- Closes the underside of a drone's motor pod and carries its landing leg. It comes off for repairs while the arm stays on the craft.
- Datum, in mm: x along the arm from its pivot, z from the ground.
- Arm above, joint at z 37: round pod 32 across at x 55.2, motor lobe 19 across at x 43.65, beam 18 wide. 1.4 x 5 screws at x 32.1 and 68.5, into bosses that end at z 36.2 (3.3 across, locates the cover) and z 37. The next cover ends at x 28.9.
- Motor at x 43.65: 8.5 can, front face z 31, shaft end z 26. The arm's socket holds it from z 35 up. Its pinion, 3.5 across, lies at z 27.1 to 30.1. The gears push it sideways and toward the pivot.
- Wheel at x 55.2: 20.8 across, underside z 27.6. Its shaft's head ends at z 26.9 and needs backing when a propeller is pushed on.
- Leg at x 43.65: socket 13.2 across with a flat 6 from its axis on the pivot side, from z 25.2 down to 20.4; one 1.4 screw from below.
- Cooling air must leave here.
- One leg may take the craft's full weight, 1.84 N.

The cover is a bowl with a lot to hold, so it is moulded in ABS with 1.1 mm walls, 1.25 to 1.85 mm in the spigot, and parted at the joint.

Its floor lies at z 25.4 to 26.5, which leaves 1.1 mm under the wheel. The motor's shaft reaches z 26.0 and would strike that floor. So the bowl opens there into a hollow 13 mm spigot, which also locates the leg, with a flat that stops it turning. The boss for the leg's screw ends 0.8 mm under the shaft.

Three ribs stand round the motor's front end with 0.08 mm of clearance, on the pivot side and on both flanks, so the can hardly moves when the gears push. Another rib, 0.2 mm under its face, stops it from creeping down. A pip 0.2 mm below the wheel shaft's head backs the shaft when a propeller goes on.

Eight slots of 6 x 1.6 mm let the air out. Two screws free the whole cover, leg included.

CAD program (build123d, mm):

```python
"""Gear cover. The bowl under motor and gears; it comes off by two screws while the arm stays on the body."""

import math
from build123d import *

WALL = 1.0
SEAM = 37  # the joint between arm and cover
DRAFT = 2
BODY_DRAFT = 1
RIB_DRAFT = 0.6
ARM_LENGTH = 55.2
SMALL_SCREW = (1.4, 5)
PILOT, SCREW_PLAY, SCREW_FLOOR = 0.8, 0.3, 1.1
SMALL_SINK_D = 3.1
SMALL_BOSS_D = 3.3
MODULE = 0.3
PINION_TEETH = 9
GEAR_TEETH = 68
MOTOR_AT = ARM_LENGTH - MODULE * (PINION_TEETH + GEAR_TEETH) / 2
GEAR_HUB_Z = 27.5
ARM_BOTTOM = 32
ARM_CHAMFER = 1.4
ARM_WALL = 1.1
ARM_ROOT, ARM_RELIEF, ARM_END = (4.5, 10.3), (8.5, 7.6), (45, 8.2)
POD_R = 16
LOBE_R = 9.5
POD_BOTTOM, BOWL_CHAMFER, LOBE_CHAMFER = 25.4, 3.4, 1
POD_VENT_SIZE = (1.6, 4.2)
BOWL_VENT_LENGTH, BOWL_VENT_PITCH, BOWL_VENT_AT = 6, 3, (1.5, 7)  # slots where the cooling air leaves
CRADLE_TOP, CRADLE_PLAY = 34.4, 0.08  # ribs round the motor's front end keep the gears in mesh
ARM_SCREWS, LOBE_SCREW, POD_SCREW, REGISTER = (12, 25.8), 32.1, 68.5, 0.8
COVER_JOINT, COVER_GAP = 29, 0.2  # between arm cover and gear cover
SPIGOT_D = 13
SPIGOT_LENGTH = 5
SPIGOT_FLAT = 5.9
LEG_SEAT = POD_BOTTOM - SPIGOT_LENGTH
SHAFT_HEAD = (3, 0.6)
PIP_D, PIP_GAP = 2.4, 0.2  # backs the shaft while a propeller is pushed on
MOTOR_D = 8.5
MOTOR_FACE = 31


def tan(degrees):
    return math.tan(math.radians(degrees))


def along_arm(half):
    """An outline that is symmetric about the x axis, from its +y half."""
    return [*((x, -y) for x, y in half), *reversed(half)]


def oblong(x0, x1, y0, y1):
    return [(x0, y0), (x1, y0), (x1, y1), (x0, y1)]


def inset(outline, by):
    """An anticlockwise outline moved inward, its corners kept sharp."""
    moved = []
    for a, b, c in zip([outline[-1], *outline], outline, [*outline[1:], outline[0]]):
        m, n = (Vector(p[1] - q[1], q[0] - p[0]).normalized() for p, q in ((a, b), (b, c)))
        corner = Vector(b) + (m + n) * (by / (1 + m.dot(n)))
        moved.append((corner.X, corner.Y))
    return moved


def facet(*corners):
    return Face(Wire.make_polygon(corners))


def prism(outline, *levels):
    """An outline lofted through levels (z, inset), with plane walls."""
    rims = [[(x, y, z) for x, y in inset(outline, by)] for z, by in levels]
    walls = [facet(a[k - 1], a[k], b[k], b[k - 1]) for a, b in zip(rims, rims[1:]) for k in range(len(outline))]
    return Solid(Shell([facet(*rims[0]), *walls, facet(*rims[-1])]))


def drafted(outline, z0, z1, draft=DRAFT, by=0):
    """An outline extruded from z0 to z1; it narrows on the way, or widens if draft is negative."""
    return prism(outline, (z0, by), (z1, by + abs(z1 - z0) * tan(draft)))


def turned(rows, x=0, y=0):
    """A solid of revolution through rows (r, z) about an upright axis."""
    profile = facet(*((x + r, y, z) for r, z in [(0, rows[0][1]), *rows, (0, rows[-1][1])]))
    return Solid.revolve(profile, 360, Axis((x, y, 0), (0, 0, 1)))


def post(d, z0, z1, x=0, y=0, draft=RIB_DRAFT):
    """A round boss or core pin, d across at its tip z1, that widens toward its root z0."""
    return turned([(d / 2 + abs(z1 - z0) * tan(draft), z0), (d / 2, z1)], x, y)


def rib(x0, x1, y0, y1, z0, z1, draft=RIB_DRAFT):
    """A rib or steel blade with this plan at its tip z1, that widens toward its root z0."""
    return drafted(oblong(x0, x1, y0, y1), z1, z0, -draft)


def across_x(profile, half=60):
    """A (y, z) profile extruded to both sides."""
    return Solid.extrude(facet(*((-half, y, z) for y, z in profile)), (2 * half, 0, 0))


def shell_levels(face, chamfer_size, by):
    """Levels of a half shell from the seam to its flat face, with a chamfered edge; by: depth under the skin."""
    way = math.copysign(1, face - SEAM)
    knee = abs(face - SEAM) - chamfer_size - 0.41 * by
    lean = by + knee * tan(DRAFT)
    return (SEAM, by), (SEAM + way * knee, lean), (face - way * by, lean + chamfer_size - 0.59 * by)


def arm_half_width(x):
    return ARM_ROOT[1] + (ARM_END[1] - ARM_ROOT[1]) * (x - ARM_ROOT[0]) / (ARM_END[0] - ARM_ROOT[0])


COVER_SCREWS = {**{x: SEAM - REGISTER for x in (*ARM_SCREWS, LOBE_SCREW)}, POD_SCREW: SEAM}
BEAM = along_arm([ARM_ROOT, ARM_END])
BEAM_RELIEVED = along_arm([(ARM_ROOT[0], ARM_RELIEF[1]), (ARM_RELIEF[0], arm_half_width(ARM_RELIEF[0])), ARM_END])


def drum(r, x, levels):
    return turned([(r - by, z) for z, by in levels], x)


def spigot(by, top):
    """The leg's spigot, with a flat on the pivot side that stops the leg turning."""
    return post(SPIGOT_D - 2 * by, top, LEG_SEAT) & rib(-SPIGOT_FLAT + by, SPIGOT_D, -SPIGOT_D, SPIGOT_D, top, LEG_SEAT)


def cover_stretch(x0, x1, draft=BODY_DRAFT):
    return drafted(oblong(x0, x1, -2 * POD_R, 2 * POD_R), SEAM, ARM_BOTTOM - 1, draft)


def beam_room(by):
    return prism(BEAM_RELIEVED, *shell_levels(ARM_BOTTOM, ARM_CHAMFER, by))


def bowl_rooms(by):
    return [drum(POD_R, ARM_LENGTH, shell_levels(POD_BOTTOM, BOWL_CHAMFER, by)), drum(LOBE_R, MOTOR_AT, shell_levels(POD_BOTTOM, LOBE_CHAMFER, by)),
            post(2 * (SPIGOT_FLAT - by) - 0.1, POD_BOTTOM + 2, LEG_SEAT + by, MOTOR_AT + 0.1)]


def cover_sink(x):
    return post(SMALL_SINK_D, POD_BOTTOM - 1, COVER_SCREWS[x] - SCREW_FLOOR, x)


def cover_tube(x):
    return post(SMALL_SINK_D + 2 * WALL + 0.2, ARM_BOTTOM + WALL / 2, SEAM, x)


def cover_screw_way(x):
    """Sink, clearance hole and the seat of the arm's boss."""
    z = COVER_SCREWS[x]
    return [cover_sink(x), post(SMALL_SCREW[0] + SCREW_PLAY, z - 2, z + 1, x, 0, 0), post(SMALL_BOSS_D + 0.15, SEAM + 1, z, x, 0, 6)]


def leg_pilot():
    return post(PILOT * SMALL_SCREW[0] - 0.05, LEG_SEAT - 1, POD_BOTTOM, MOTOR_AT, 0, 0.5)


with BuildPart() as cover:
    add(prism(BEAM, *shell_levels(ARM_BOTTOM, ARM_CHAMFER, 0)) & cover_stretch(COVER_JOINT + COVER_GAP / 2, ARM_LENGTH))
    add(bowl_rooms(0)[:2])
    add(Pos(MOTOR_AT, 0) * spigot(0, POD_BOTTOM + 0.5))
    chamfer(cover.edges().group_by(Axis.Z)[0], 0.4)
    add([beam_room(ARM_WALL), *bowl_rooms(ARM_WALL)], mode=Mode.SUBTRACT)
    with BuildSketch(Plane.XY.offset(POD_BOTTOM)):
        with Locations((ARM_LENGTH + BOWL_VENT_AT[0], 0)), GridLocations(BOWL_VENT_PITCH, 2 * BOWL_VENT_AT[1], 4, 2):
            SlotOverall(BOWL_VENT_LENGTH, POD_VENT_SIZE[0], rotation=90)
    extrude(amount=ARM_WALL, mode=Mode.SUBTRACT)
    add(post(PIP_D, POD_BOTTOM + WALL / 2, GEAR_HUB_Z - SHAFT_HEAD[1] - PIP_GAP, ARM_LENGTH))
    # three ribs cradle the motor's front end, each with a lead-in
    near = MOTOR_D / 2 + CRADLE_PLAY
    outline = [(near, LEG_SEAT), (POD_R, LEG_SEAT), (POD_R, CRADLE_TOP), (near + 0.5, CRADLE_TOP), (near, CRADLE_TOP - 1)]
    blade = across_x(outline, WALL) & rib(-WALL / 2, WALL / 2, 0, 2 * POD_R, LEG_SEAT, CRADLE_TOP + 1)
    add([(Location((MOTOR_AT, 0, 0), angle) * blade) & (Part() + bowl_rooms(WALL / 2)) for angle in (0, 90, 180)])
    # a rib 0.2 under the motor's face stops it if it creeps down in its socket
    add(rib(MOTOR_AT - LOBE_R + 0.7, MOTOR_AT - 2.8, -WALL / 2, WALL / 2, POD_BOTTOM + WALL / 2 + 0.3, MOTOR_FACE - 0.2))
    add(rib(MOTOR_AT - SPIGOT_FLAT + 0.5, MOTOR_AT - 2.7, -0.55, 0.55, LEG_SEAT + 0.6, POD_BOTTOM + WALL))
    # the boss for the leg's screw, and the cover's own screw tubes
    add(post(SMALL_BOSS_D, LEG_SEAT + WALL / 2, POD_BOTTOM - 0.2, MOTOR_AT))
    add(leg_pilot(), mode=Mode.SUBTRACT)
    add([cover_tube(LOBE_SCREW), post(SMALL_SINK_D + 1.8, POD_BOTTOM, SEAM, POD_SCREW) & bowl_rooms(WALL / 2)[0]])
    for x in (LOBE_SCREW, POD_SCREW):
        add(cover_screw_way(x), mode=Mode.SUBTRACT)

result = cover.part
```
